Two water tanks (12 kg of water) stand on this part of a cleaning robot. It also stiffens a slotted chassis plate 70 mm below. 2,000 a year; wet surroundings.

Places are x/y from the robot's centre, in mm: x to the right as seen from the front, y to the rear.
- Shell: half width 196, rear corners 111 radius about ±85/151. Battery ends at y −45.
- Posts, M5: 108/−25, −104/−32, ±140/124, ±132/232.
- Lift motors below, 35 square, M3 on 26 square: −8/40, −36/196, 0/240.
- Wheel springs, M5, 330 N: ±146/78. Arm stops, M4: ±146/50. Wheels, 165 × 42, which may rise into this part's level: ±181/78.
- Tank feet, 30: ±130/−5, ±76/206. Fittings: 37 round, −98/134, −70/60; hexagon nuts, 41.6 over corners, 44/24, 92/24. Sump, 60: 124/168, hose leaving at 59°.
- Through: duct 35, 0/−22; mast 30 × 37, 0/177; hose 12, 0/147; cables, 0/10, ±35/−29.
- Mast bracket, M4: ±8/214.5.
- Screwdriver access: 20/55, 20/85, 75/191, 75/221, −68/191, −68/221.
- Top stays flush.

Everything here is a hole in a plane, so a flat plate does the job: 4 mm S235, laser cut without a tool, then drilled, countersunk, tapped and powder coated. The flush top settles the thickness. An M5 countersunk head goes 3 mm deep, which leaves 1 mm of straight hole under it.

The edge stays 6 mm inside the shell's outer face and 1.5 mm behind the battery. At the rear motor it steps out to y 258, so that the countersinks of its two rear screws don't break the edge. Each wheel gets a notch 70 mm long.

The tanks' feet drop into 32 mm holes, which locate the tanks and should keep side blows off their fittings. At the two nuts they don't surely do so. A foot has 1 mm of play. A nut's corners have 1.2 mm, of which 0.5 mm can be lost, as its M27 thread sits loosely in the tank's 28 mm hole. Both nuts' openings must grow by 1 mm all round, to 46 mm across. That keeps at least 1.7 mm free, and 2 mm of metal between the two. The sump's hole runs out to the edge as a 30 mm slot at 59°, and the opening at 44/24 is lengthened to 56 mm. So a tank can be lowered with its elbows and drain hose already on. Six 9 mm holes let a screwdriver reach the slide bushes below.

The model, in FreeCAD:

```python
"""Tank deck, drawn in its place on the robot; z is the height above the floor."""

import math
import FreeCAD as App
import Part
from FreeCAD import Vector

TAIL_X, TAIL_Y = 85, 151  # centres of the rear corners
SHELL_R, SHELL_Z, SHELL_LEAN = 197, 150, 1.8  # half width at that height, and the taper
BASE_Z, BASE_T = 100, 4
BASE_TOP = BASE_Z + BASE_T
DECK_POST = 70
DECK_T, DECK_GAP = 4, 1.5  # its front edge stands clear of the battery
DECK_Z = BASE_TOP + DECK_POST
DECK_TOP = DECK_Z + DECK_T
DECK_POSTS = [(108, -25), (-104, -32), *[(s * x, y) for x, y in ((140, 124), (132, 232)) for s in (1, -1)]]  # the first clears a wheel motor's cable, the second an opening in the chassis plate
BATTERY_D = 152
BATTERY_Y = -121
WHEEL_W = 42
WHEEL_X = 181
AXLE_Y = 78
ARM_X = 146
ARM_LENGTH = 108
PIVOT_Y = AXLE_Y - ARM_LENGTH
BUMP_PAD = 80
BUFFERS = [(s * ARM_X, PIVOT_Y + BUMP_PAD) for s in (1, -1)]
LIFTS = [(-8, 40), (-36, 196), (0, 240)]
STEPPER_S = 35
STEPPER_PITCH = 26
LINEAR_PITCH = 30
DRY_RODS, WET_RODS = [(38, -6), (20, 70)], [(75, 206), (-68, 206)]
BUSH_ACCESS = 9  # the bushes are tightened through the deck, once the rods have lined them up
DUCT_Y = -22
DUCT_D = 35
TANK_GAP = 6
TANK_FEET = [(130, -5), (76, 206)]
TANK_FOOT_D = 30
SPILL_FOOT_Y = 147
SPILL_HOSE_D = 12
STRAINER_AT = (-98, 134)
INLET_AT = (44, 24)
SUCTION_AT = (92, 24)
LOW_LEVEL_AT = (-70, 60)
SUMP_AT = (124, 168)
SUMP_D = 60
DRAIN_TURN = 59
DRAIN_NOTCH_W = 30
GROMMET_D = 28
BULKHEAD_FLANGE = 40
MAST_Y = 177
MAST_W = 30
MAST_D = 37
BRACKET_FOOT = (8, 19)
SIDES = (1, -1)


def tan(angle):
    return math.tan(math.radians(angle))


def shell_r(z):
    return SHELL_R - (z - SHELL_Z) * tan(SHELL_LEAN)


def mirrored(points):
    return [(s * x, y) for x, y in points for s in SIDES]


def pair(x, y=0):
    return mirrored([(x, y)])


MAST_REAR = MAST_Y + MAST_D / 2
BRACKET_SCREWS = pair(BRACKET_FOOT[0], MAST_REAR + BRACKET_FOOT[1])
STEPPER_HOLES = [(a * STEPPER_PITCH / 2, b * STEPPER_PITCH / 2) for a in SIDES for b in SIDES]
STEPPER_SCREWS = [(x + a, y + b) for x, y in LIFTS for a, b in STEPPER_HOLES]
BUSH_SCREWS = [(x, y + s * LINEAR_PITCH / 2) for x, y in DRY_RODS + WET_RODS for s in SIDES]


def plate(edges):
    """A plate as thick as the deck, from the edges of its plan."""
    wire = Part.Wire([e.toShape() for e in edges])
    return Part.Face(wire).extrude(Vector(0, 0, DECK_T))


def outline(r, front):
    """The deck at half width r: straight in front, rounded at the rear corners."""
    tail = r - TAIL_X
    rear = TAIL_Y + tail
    d = tail * math.sqrt(0.5)

    def p(x, y):
        return Vector(x, y, DECK_Z)

    return plate([
        Part.LineSegment(p(-r, front), p(r, front)),
        Part.LineSegment(p(r, front), p(r, TAIL_Y)),
        Part.Arc(p(r, TAIL_Y), p(TAIL_X + d, TAIL_Y + d), p(TAIL_X, rear)),
        Part.LineSegment(p(TAIL_X, rear), p(-TAIL_X, rear)),
        Part.Arc(p(-TAIL_X, rear), p(-TAIL_X - d, TAIL_Y + d), p(-r, TAIL_Y)),
        Part.LineSegment(p(-r, TAIL_Y), p(-r, front)),
    ])


def rounded(x, y, w, h, r):
    """A block centred on x, y, with rounded upright edges."""
    box = Part.makeBox(w, h, DECK_T, Vector(x - w / 2, y - h / 2, DECK_Z))
    return box.makeFillet(r, [e for e in box.Edges if e.BoundBox.ZLength > DECK_T / 2])


def slot(x, y, length, w):
    """A slot along y, from the centre of its first end."""
    r = w / 2
    a, b = Vector(x, y, DECK_Z), Vector(x, y + length, DECK_Z)
    side, end = Vector(r, 0, 0), Vector(0, r, 0)
    return plate([
        Part.LineSegment(a + side, b + side),
        Part.Arc(b + side, b + end, b - side),
        Part.LineSegment(b - side, a - side),
        Part.Arc(a - side, a - end, a + side),
    ])


def circles(holes):
    """Discs from a table of diameter: places."""
    return [Part.makeCylinder(d / 2, DECK_T, Vector(x, y, DECK_Z)) for d, places in holes.items() for x, y in places]


SPRING_SEATS = pair(ARM_X, AXLE_Y)
DECK_SINKS = {3: STEPPER_SCREWS, 4: BUFFERS, 5: SPRING_SEATS + DECK_POSTS}  # thread: places
SINKS = {3: (3.4, 6.9), 4: (4.5, 9.2), 5: (5.5, 11.5), 6: (6.6, 13.7)}  # ISO 10642: hole, countersink


def countersink(d, x, y):
    hole, sink = SINKS[d][0] / 2, SINKS[d][1] / 2
    depth = sink - hole  # 90 degrees
    cone = Part.makeCone(hole, sink, depth, Vector(x, y, DECK_TOP - depth))
    return Part.makeCylinder(hole, DECK_T, Vector(x, y, DECK_Z)).fuse(cone)


deck = outline(shell_r(DECK_TOP) - TANK_GAP, BATTERY_Y + BATTERY_D / 2 + DECK_GAP)
deck = deck.fuse(rounded(*LIFTS[2], STEPPER_S + 8, STEPPER_S + 1, 1.5)).removeSplitter()

cuts = [rounded(x, y, WHEEL_W + 16, 70, 6) for x, y in pair(WHEEL_X + 7, AXLE_Y)]
cuts.append(rounded(0, MAST_Y, MAST_W + 1, MAST_D + 1, 1.5))
cuts.append(rounded(0, DUCT_Y + 32, 30, 20, 6))  # cables
cuts += [rounded(x, y, 26, 23, 6) for x, y in pair(35, DUCT_Y - 7)]
cuts.append(slot(*INLET_AT, 12, BULKHEAD_FLANGE + 4))  # the waste tank is set down with its elbows and its drain hose on

notch = Part.makeBox(2 * SUMP_D, DRAIN_NOTCH_W, DECK_T, Vector(0, -DRAIN_NOTCH_W / 2, 0))
notch.Placement = App.Placement(Vector(*SUMP_AT, DECK_Z), App.Rotation(Vector(0, 0, 1), DRAIN_TURN))
cuts.append(notch)

cuts += circles({DUCT_D + 0.4: [(0, DUCT_Y)], GROMMET_D + 13: [STRAINER_AT, LOW_LEVEL_AT], BULKHEAD_FLANGE + 4: [SUCTION_AT], SUMP_D + 5: [SUMP_AT], TANK_FOOT_D + 2: mirrored(TANK_FEET),
                 SPILL_HOSE_D + 1: [(0, SPILL_FOOT_Y)], 4: BRACKET_SCREWS})
cuts += circles({BUSH_ACCESS: BUSH_SCREWS[2:]})  # the first pair lies under other openings
cuts += [countersink(d, x, y) for d, places in DECK_SINKS.items() for x, y in places]

result = deck.cut(cuts).removeSplitter()
Part.show(result)
```
